A quadcopter hangs in its guard from carbon rods of 4 mm that cross above its arms, and this part joins rod and arm at one crossing. Taking the arm's top face at the crossing as datum, the rod's axis runs along y at a height of 3.5 mm. The arm is a flat plate 26 mm wide and 3 mm thick, turned 30° from x. A hard landing pulls rod and arm apart with 51 N; hitting a wall brings 69 N across the rod or along it. Propeller blades pass 16 mm above the arm. The aircraft must come off the rods downward, with tools from below only, again and again. Twenty are made a year.

The joint has to be permanent on the rod and removable on the arm, so the two sides differ. Round the rod it is a closed sleeve, 12 mm long, bonded with epoxy. The bore is left as printed at 4.4 mm, and a 1.6 mm hole on top lets the epoxy in once the piece is in place. A push of 69 N along the rod puts 69/(π x 4 x 12) = 0.5 MPa on the bond.

On the arm it lies dry on a flat floor. Two heat-set M3 inserts, 7 mm either side of the rod, take screws from below. The body is a slot shape of 22 x 8 mm whose round ends are centred on the inserts, leaving 2 mm of PA12 all round each one.

At 7 mm high it stays well under the blades. Powder printing makes the crossing bores in one piece.

The part in OpenSCAD (millimetres):

```openscad
// Saddle. A closed sleeve, bonded on a support rod. Its floor lies dry on an arm, and two screws from below draw the arm up to its inserts.

$fn = 96;
eps = 0.01;

SOCKET_R = 3.5;
LEAD_IN = 0.3;
SLEEVE_D = 4.4;
FILLER_D = 1.6;  // epoxy goes into a sleeve through this hole once the sleeve is in place
INSERT_D = 4;
SADDLE_L = 22;
SADDLE_W = 8;
SADDLE_LAP = 12;
SADDLE_BOLT = 7;
SADDLE_INSERT_L = 5;
CHAMFER = 0.8;

// The room of a rod that runs right through along y, with a lead-in at each mouth,
// and the hole by which the gap round it is filled with epoxy.
module rod_sleeve(length) {
    rotate([90, 0, 0]) {
        cylinder(d = SLEEVE_D, h = length + 2 * eps, center = true);
        for (side = [0, 1])
            mirror([0, 0, side])
                translate([0, 0, length / 2 - LEAD_IN])
                    cylinder(r1 = SLEEVE_D / 2, r2 = SLEEVE_D / 2 + LEAD_IN + eps, h = LEAD_IN + eps);
    }
    cylinder(d = FILLER_D, h = SOCKET_R + 0.5);
}

// A slot-shaped block with a chamfer round its top.
module body() {
    hull()
        for (side = [-1, 1])
            translate([side * (SADDLE_L - SADDLE_W) / 2, 0, 0]) {
                cylinder(d = SADDLE_W, h = 2 * SOCKET_R - CHAMFER);
                cylinder(r = SADDLE_W / 2 - CHAMFER, h = 2 * SOCKET_R);
            }
}

module sleeve_wall() {
    rotate([90, 0, 0])
        linear_extrude(height = SADDLE_LAP, center = true) {
            translate([0, SOCKET_R])
                circle(r = SOCKET_R - 0.1);
            translate([-(SOCKET_R - 0.1), 0])
                square([2 * (SOCKET_R - 0.1), SOCKET_R]);
        }
}

difference() {
    union() {
        body();
        sleeve_wall();
    }
    translate([0, 0, SOCKET_R])
        rod_sleeve(SADDLE_LAP);
    for (side = [-1, 1])
        translate([side * SADDLE_BOLT, 0, -eps])
            cylinder(d = INSERT_D, h = SADDLE_INSERT_L + 1 + eps);
}
```
